A folding camera drone has a dark body, and this part puts the brand's blue on its back, where it is seen from above and held in the hand. Measured forward (y) from the body's datum and up (z) from the soles of the feet, the back's centreline is at z = 47.9 at y = -28, 51.5 at -8, 54.8 at 12, 57.0 at 32, 57.5 at 52 and 56.3 at 64. Its crown falls by about 1 mm to its edges, which are 12 mm off centre at the tail and 23 mm at the nose. On the centreline the body has two wells, 3.6 mm across at the bottom, with floors at z = 42.6 (y = -27) and 51.4 (y = 47). Each floor is 1 mm thick with a 1.6 mm hole, reached only from inside by a 1.4 x 4 mm screw. A 7 mm power button comes through at y = 14. Needed: 100,000 a year.

The part carries almost no load, so it can be a thin skin that follows the back. I mould it in blue ABS, which needs no paint, with the parting on its curved underside. The plate is 1.05 mm thick and lies 0.05 mm above the body.

Its outline stays about on the crown: 25 mm wide at the tail, 46 mm near the nose and 104 mm long. The edges narrow upward by 1° a side, so that the mould half that forms them and the face lifts off.

No screw shows from above. Two bosses, 3.2 mm across at the tip, go down into the body's wells with 0.2 mm to spare all round and rest on the floors. They place the cover and take the screws from inside. The 1.1 mm pilot holes are 5.5 mm deep at the tail and 6.1 mm at the nose, and end 1.1 to 1.2 mm below the visible face. For the 3 mm of thread that gets past the floor, 4.6 mm would be enough, but it would leave 2 to 2.7 mm over the holes. That is too much plastic over a boss in a 1.05 mm plate: it would sink as it cools and mark the blue face. The boss walls round the holes are still 1.05 mm, as thick as the plate, where about 0.6 mm is the rule under a visible face. A faint ring may therefore remain, so I give the mould's face a fine matt texture to hide it, and the first mouldings must be looked at for it. The edges stay smooth, since with 1° of draft a texture could make them drag in the mould.

The button's hole is 7.3 mm. Two cross grooves 0.35 mm deep and a fine U-shaped groove at the nose mark the surface.

CAD program (CadQuery, mm):

```python
"""Top cover."""

import math
import cadquery as cq

DRAFT = math.tan(math.radians(1))
PILOT = 1.1
BOSS = 3.2
BACK_ROWS = [(-48, 12.2, 43.3, 44.0, 40), (-28, 13.0, 47.2, 47.9, 38), (-8, 13.8, 50.8, 51.5, 36), (12, 14.6, 54.1, 54.8, 33),
             (32, 16.2, 56.2, 57.0, 29), (52, 20.0, 56.4, 57.5, 25), (64, 23.0, 55.3, 56.3, 25), (76, 24.0, 51.5, 52.0, 25)]
TOP_COVER = [(12.2, -38.6, 2), (13.6, -12, 20), (14.4, 10, 20), (15.2, 38, 40), (19.5, 56, 20), (23.6, 65.5, 0.6), (11, 61.8, 20)]
COVER_SCREWS = [(0, -27, 41.6), (0, 47, 50.4)]      # with the level of the head's seat
COVER_PILOTS = (48.1, 57.5)      # levels at which their holes end, close under the face so that it doesn't sink
COVER_GROOVES, COVER_PANEL = (29.4, 31.8), (5.5, 48.7)
BUTTON_Y = 14.0
BUTTON_D = 7.0


def both_sides(half):
    """The whole of an outline whose right half is listed from the tail to the nose."""
    return [*half, *((-x, y, r) for x, y, r in reversed(half))]


def corners(points, z, inset=0.0):
    """A polygon of corners (x, y, radius) at height z, with its sides moved in by inset."""
    spots = [cq.Vector(x, y, 0) for x, y, _ in points]
    outline = cq.Workplane("XY", origin=(0, 0, z))
    for k, here in enumerate(spots):
        a, b = (here - spots[k - 1]).normalized(), (spots[(k + 1) % len(spots)] - here).normalized()
        tip = here + cq.Vector(-a.y - b.y, a.x + b.x, 0) * (inset / (1 + a.dot(b)))
        angle = math.atan2(a.cross(b).z, a.dot(b))
        radius = points[k][2] - math.copysign(1, angle) * inset
        back_off = radius * math.tan(abs(angle) / 2)
        start, end = tip - a * back_off, tip + b * back_off
        middle = tip + (b - a).normalized() * (radius / math.cos(angle / 2) - radius)
        outline = outline.lineTo(start.x, start.y) if k else outline.moveTo(start.x, start.y)
        outline = outline.threePointArc((middle.x, middle.y), (end.x, end.y))
    return outline.close().val()


def pin(x, y, root, tip, d, draft=0.6 * DRAFT):
    """A drafted boss or core pin, d across at its tip."""
    length = abs(tip - root)
    way = cq.Vector(0, 0, math.copysign(1, tip - root))
    return cq.Workplane(obj=cq.Solid.makeCone(d / 2 + draft * length, d / 2, length, cq.Vector(x, y, root), way))


def back(sink=0.0):
    """All that lies under the curved back, when this is lowered by sink."""
    sections = []
    for y, crown, edge, top, slope in BACK_ROWS:
        fall = math.tan(math.radians(slope))
        x, z = crown - sink * fall / 2, edge - sink
        low = z - (34 - x) * fall
        sections.append(
            cq.Workplane("XZ", origin=(0, y, 0))
            .moveTo(x, z)
            .threePointArc((0, top - sink), (-x, z))
            .lineTo(-34, low)
            .lineTo(-34, 15)
            .lineTo(34, 15)
            .lineTo(34, low)
            .close()
            .val()
        )
    return cq.Workplane(obj=cq.Solid.makeLoft(sections))


def cover_plan(gap=0.0):
    points, inset = both_sides(TOP_COVER), -0.15 - gap
    return cq.Workplane(obj=cq.Solid.makeLoft([corners(points, 42, inset), corners(points, 62, inset + 20 * DRAFT)], True))


cover = back(-1.1).intersect(cover_plan())      # fine matt texture on the face, none on the edges
cover = cover.cut(back(-0.05))

# bosses
for x, y, seat in COVER_SCREWS:
    cover = cover.union(pin(x, y, 60, seat + 1, BOSS).intersect(back(-0.5)))

for y in COVER_GROOVES:
    groove = cq.Workplane("XY", origin=(0, y, 55)).box(18.8, 1, 10).edges("|Z").fillet(0.4)
    cover = cover.cut(groove.cut(back(-0.75)))

x, y = COVER_PANEL
panel = (
    cq.Workplane("XY", origin=(0, y + 0.3, 49))
    .box(2 * (x - 0.3), 71 - (y + 0.3), 12, centered=(True, False, False))
    .edges("|Z and <Y")
    .fillet(0.3)
)
seam = (
    cq.Workplane("XY", origin=(0, y - 0.3, 50))
    .box(2 * (x + 0.3), 70 - (y - 0.3), 10, centered=(True, False, False))
    .edges("|Z and <Y")
    .fillet(0.8)
    .cut(panel)
)
cover = cover.cut(seam.cut(back(-0.85)))

cover = cover.cut(cq.Workplane("XY", origin=(0, BUTTON_Y, 50)).circle((BUTTON_D + 0.3) / 2).extrude(10))
for (x, y, seat), end in zip(COVER_SCREWS, COVER_PILOTS):
    cover = cover.cut(pin(x, y, seat, end, PILOT, 0.5 * DRAFT))

result = cover
```
